A coreless motor in a toy quadcopter drives its rotor through one pair of spur gears. This is the small one. Heights are measured down from the motor's face.

- Motor shaft: 1 mm, 5 mm long, with a knurl 1.06 mm over its crests from 1.7 to 4.7 mm.
- Mating wheel: acetal, 70 teeth, module 0.35, 20° pressure angle, profile shift -0.3, on a 14 mm centre distance. Its teeth lie from 1.6 to 3.6 mm. They are 0.12 mm thinner than nominal, which gives the pair all its backlash, and their tips are shortened to 24.92 mm across, to clear the pinion's roots.
- Ratio 7:1.
- The motor is fitted with the pinion already on, through a 5.6 mm hole.
- Torque up to 1.3 mN m; 29,000 rpm in the hover. No grease is added in service.
- Yearly need: 400,000.

Ten teeth give the 7:1 ratio. So few teeth have weak roots, so the profile is moved outward by 0.3 module, which matches the wheel and keeps the 14 mm centre distance. The tips come to 4.4 mm across and pass the 5.6 mm hole.

PA6 runs against the acetal wheel, since unlike plastics wear each other less when dry. Injection moulding forms teeth and bore in one mould half, so they stay concentric.

The tooth load is 1.3 / 1.75 = 0.74 N. The pinion is 3.6 mm long. Flush with the shaft's end, it covers the wheel's full 2 mm face, with 0.2 mm to spare on the motor's side.

The bore is 0.98 mm and grips both the shaft and its knurl, with about 0.9 mm of plastic between bore and tooth root. A 30° lead-in at one end guides the shaft in.

CAD program (CadQuery, mm):

```python
"""Pinion. z = 0 is the end flush with the shaft's end, 5 mm below the motor's face; +z points up to the motor."""

import math
import cadquery as cq

MODULE = 0.35
PINION_TEETH = 10
SHIFT = 0.3
DEDENDUM = 1.35
PINION_BORE = 0.98
PINION_W = 3.6


def slope(degrees):
    return math.tan(math.radians(degrees))


def peg(d, x, y, z0, z1, draft):
    """A round boss or core pin, d across at z0 and wider by its draft toward z1."""
    height = abs(z1 - z0)
    return cq.Solid.makeCone(d / 2, d / 2 + height * slope(draft), height, cq.Vector(x, y, z0), cq.Vector(0, 0, z1 - z0))


def gear_outline(teeth, shift, addendum=1, backlash=0):
    """Involute teeth of 20 degrees, the first on +x."""
    pitch, angle = MODULE * teeth / 2, math.radians(20)
    base, tip, root = pitch * math.cos(angle), pitch + MODULE * (addendum + shift), pitch - MODULE * (DEDENDUM - shift)
    foot = root + MODULE / 4
    start = max(base, foot)
    middle = (start + tip) / 2

    def involute(r):
        a = math.acos(min(base / r, 1))
        return math.tan(a) - a

    def half(r):
        return (MODULE * (math.pi / 2 + 2 * shift * math.tan(angle)) - backlash) / (2 * pitch) + involute(pitch) - involute(r)

    def at(r, side, k):
        a = 2 * math.pi * k / teeth + side * half(r)
        return r * math.cos(a), r * math.sin(a)

    outline = cq.Workplane("XY").moveTo(*at(foot, -1, 0))
    for k in range(teeth):
        if start > foot:
            outline = outline.lineTo(*at(start, -1, k))
        outline = (
            outline.threePointArc(at(middle, -1, k), at(tip, -1, k))
            .lineTo(*at(tip, 1, k))
            .threePointArc(at(middle, 1, k), at(start, 1, k))
        )
        if start > foot:
            outline = outline.lineTo(*at(foot, 1, k))
        outline = outline.threePointArc(at(root, 0, k + 0.5), at(foot, -1, k + 1))
    return outline.close()


pinion = (
    gear_outline(PINION_TEETH, SHIFT)
    .extrude(PINION_W)
    .cut(cq.Workplane("XY").circle(PINION_BORE / 2).extrude(PINION_W))
    .cut(cq.Workplane(obj=peg(PINION_BORE, 0, 0, PINION_W - 0.3, PINION_W, 30)))
)

result = pinion
```
